Two of these wheels stand under the front of a bench balance, so we need 8,000 a year. The user turns them by hand, sometimes in gloves, to level the balance on a bench that slopes by up to 1 degree.

Each wheel turns together with an M6 x 25 hexagon bolt, whose head is 10 mm across flats and 4 mm high. The bolt points up into a thread in the base. Measured from the bench in the middle setting, the thread side of the head is at 7.5 mm. The base's flat ceiling over the wheel is at 15 mm, in a round recess 43 mm across. The wheel must be able to rise 5 mm before it meets that ceiling. The housing's side stands about 16 mm from the bolt's axis, and fingers reach the wheel from there.

Turning may take 0.2 N m. In the worst case one wheel carries a 200 N push and the whole 3.5 kg balance. Spills are wiped up with water or 70% ethanol.

ABS is moulded round the bolt's head, so the hexagon carries the turning torque and nothing can work loose. The hub leaves 1.5 mm of plastic outside the hexagon's corners. A well 8 mm across above the head keeps plastic off the thread.

The wheel is 40 mm across. It clears the recess's wall by 1.5 mm and stands about 4 mm out from the housing, where a finger finds it. At that radius 0.2 N m takes 200 / 20 = 10 N, and 40 flutes give a gloved finger grip.

Only the hub stands on the bench, on a face 14.4 mm across. The rim hangs 1.5 mm higher, so it doesn't rub, and friction acts on a short lever. Under the head lie 3.5 mm of plastic. The worst load is 200 + 3.5 x 9.81 = 234 N, which over the head's 87 mm² makes 2.7 MPa.

The underside is hollow. This keeps the top at 2.2 mm and the rim at about 2 to 3 mm, so the moulding cools evenly.

The part in FreeCAD (millimetres):

```python
"""Levelling wheel."""

from math import acos, cos, pi, radians, sin, tan
import FreeCAD as App
import Part
from FreeCAD import Vector

WHEEL_D, WHEEL_Z, WHEEL_TOP, WHEEL_FLUTES, WHEEL_WALL, STUD_Z, STUD_L = 40, 1.5, 10, 40, 2.2, 7.5, 25


def post(at, root, tip, r, draft=1.0):
    """A round boss or core pin of radius r at its tip, which widens toward its root."""
    wide = r + abs(tip - root) * tan(radians(draft))
    return Part.makeCone(wide, r, abs(tip - root), Vector(at[0], at[1], root), Vector(0, 0, tip - root))


def floor_edges(piece, *heights):
    """The level edges at these heights."""
    return [e for z in heights for e in piece.Edges if e.BoundBox.ZMin > z - 0.01 and e.BoundBox.ZMax < z + 0.01]


def make_hexagon(flats, high, stud=(0, 0)):
    """A bolt: a hexagon head from z = 0 up, with its round stud, if any, below."""
    corner = flats / 2 / cos(radians(30))
    points = [Vector(corner * cos(radians(60 * i)), corner * sin(radians(60 * i)), 0) for i in range(6)]
    piece = Part.Face(Part.makePolygon(points + points[:1])).extrude(Vector(0, 0, high))
    if stud[0]:
        piece = piece.fuse(Part.makeCylinder(stud[0] / 2, stud[1], Vector(0, 0, 0), Vector(0, 0, -1)))
    return piece


def make_stud():
    return make_hexagon(10, 4, stud=(6, STUD_L))


def fluted_outline(z, inset):
    """The outline of the rim with its flutes at height z, moved inward by inset."""
    rim, flute, centre = WHEEL_D / 2 - inset, 1.05 + inset, WHEEL_D / 2 + 0.3
    half = acos((rim**2 + centre**2 - flute**2) / (2 * rim * centre))  # from a flute's middle to its corner
    step = 2 * pi / WHEEL_FLUTES

    def point(radius, angle):
        return Vector(radius * cos(angle), radius * sin(angle), z)

    edges = []
    for i in range(WHEEL_FLUTES):
        a = i * step
        start, end, following = point(rim, a - half), point(rim, a + half), point(rim, a + step - half)
        edges.append(Part.Arc(start, point(centre - flute, a), end).toShape())
        edges.append(Part.Arc(end, point(rim, a + step / 2), following).toShape())
    return Part.Wire(edges)


r = WHEEL_D / 2
taper = (WHEEL_TOP - WHEEL_Z) * tan(radians(0.6))
wheel = Part.makeLoft([fluted_outline(WHEEL_Z, taper), fluted_outline(WHEEL_TOP, 0)], True, True)
wheel = wheel.cut(post((0, 0), 0, WHEEL_TOP - WHEEL_WALL, r - WHEEL_WALL - 0.8))
wheel = wheel.fuse(post((0, 0), WHEEL_TOP - 1, 0, 7.2))  # the hub, on which it stands
wheel = wheel.makeFillet(0.8, floor_edges(wheel, WHEEL_TOP - WHEEL_WALL))
stud = make_stud()
stud.Placement = App.Placement(Vector(0, 0, STUD_Z), App.Rotation(Vector(1, 0, 0), 180))
wheel = wheel.cut(stud)
wheel = wheel.cut(post((0, 0), WHEEL_TOP + 1, STUD_Z, 4))

result = wheel
Part.show(result)
```
